Inside a filtering kitchen hood, this wall keeps two fire-agent tanks and their fittings out of the greasy air that flows to a filter pack. Take the front left corner on the chamber's floor as datum. A partition to be welded on runs back from there, and the right-hand wall is 597.5 away. The pack stands against the partition, 138 wide, 380 high and 600 long, needs 4.5 mm of side play and slides out forwards; its front plate covers 152 × 390 mm. The tanks are 178 mm round, centred 450 to the right, at 55 and 261 back, and are put in from the front, 21 mm left of their places, then moved right onto their pipes. A clamp on the floor holds them; its foot reaches 30 mm to their left and ends 276 back. The ceiling is 407 up, rising to 445 from 168 rightwards; its right edge is folded 15 mm down along the right-hand wall. Air comes from the rear at 0.7 m³/s to the pack's right face, under suction of up to 500 Pa.

The wall should hug the tanks, because all the room it leaves goes to the air. It runs 275 mm across the front, 188 mm back, then slants behind the rear tank to 383 mm back and on to the right-hand wall. The slant clears that tank by 23 mm, or 5 mm as it goes in, and the clamp's foot by 3 mm. The straight side doesn't hug: it stands 86 mm off the tanks, of which the clamp's foot needs 30.

Beside the pack the passage is 136 mm wide. Where air enters, the slant has opened it to 254 mm, 30 of them under the lower ceiling. The pack's rear 217 mm is fed before that point, so if the pack draws evenly, 0.7 × 383 / 600 = 0.45 m³/s goes in: 0.45 / (0.03 × 0.407 + 0.224 × 0.445) = 4.0 m/s. Its dynamic pressure is 0.6 × 4.0² = 10 Pa, so the room left beside the tanks can stay.

The pack's opening is 143.5 × 381 mm. The front plate overlaps it by 8.5 mm at the side and 9 mm at the top. Above the opening, a short 20 mm return laps the partition for welding. The top edge is stepped to follow the ceiling.

Suction on the slanted face is 0.228 × 0.445 m × 500 Pa = 51 N, light work for 1.2 mm 304 stainless between welded edges. It is laser cut, with four bends that all run upright.

The model, in CadQuery:

```python
"""Tank wall. x runs from the hood's middle, y from its front, z from the kitchen floor; the brief's datum is at (12, 70, 2170)."""

import cadquery as cq

Z = cq.Vector(0, 0, 1)
T = 1.2
R = 1.5  # inside radius on the brake
BEND = R + T
LIP = 20  # return flange
HALF = 609.5
REAR = 1219
TOP = 2616
ROOF = TOP - 38
STEP_X = 180
DECK = 2170
FACE_Y = 70
PACK_X = 12
PACK_W = 138
PACK_H = 380
PACK_PLAY = 4.5
TANK_WALL = [(PACK_X, FACE_Y), (287, FACE_Y), (287, 258), (405, 453), (HALF, 453)]


def upright(*points, z0=DECK, z1=ROOF - T, t=T, r=R):
    """A folded sheet that runs along z; points are (x, y). One face follows them and the metal lies on their left."""
    p = [cq.Vector(*q) for q in points]
    n = [Z.cross(b - a).normalized() for a, b in zip(p, p[1:])]
    mitres = [n[0], *[(a + b) * (1 / (1 + a.dot(b))) for a, b in zip(n, n[1:])], n[-1]]
    far = [q + m * t for q, m in zip(p, mitres)]
    sheet = cq.Workplane("XY", origin=(0, 0, z0)).polyline([*p, *reversed(far)]).close().extrude(z1 - z0)
    for k in range(1, len(p) - 1):
        inside, outside = (far[k], p[k]) if n[k - 1].cross(n[k]).z > 0 else (p[k], far[k])
        for corner, radius in ((inside, r), (outside, r + t)):
            middle = (corner.x, corner.y, (z0 + z1) / 2)
            sheet = sheet.edges("|Z").edges(cq.selectors.NearestToPointSelector(middle)).fillet(radius)
    return sheet


def rectangle(u0, v0, u1, v1):
    return (u0, v0), (u1, v0), (u1, v1), (u0, v1)


wall = upright((PACK_X, FACE_Y + LIP), *TANK_WALL, z1=TOP - T)
for corners in ((0, DECK, PACK_X + PACK_W + PACK_PLAY + 1, DECK + PACK_H + 1), (0, ROOF - T, STEP_X + BEND, TOP), (HALF - BEND, TOP - 16, HALF, TOP)):
    wall = wall.cut(cq.Workplane("XZ").polyline(rectangle(*corners)).close().extrude(-REAR))  # for the pack, the sunk roof and the raised roof's flange

result = wall
```
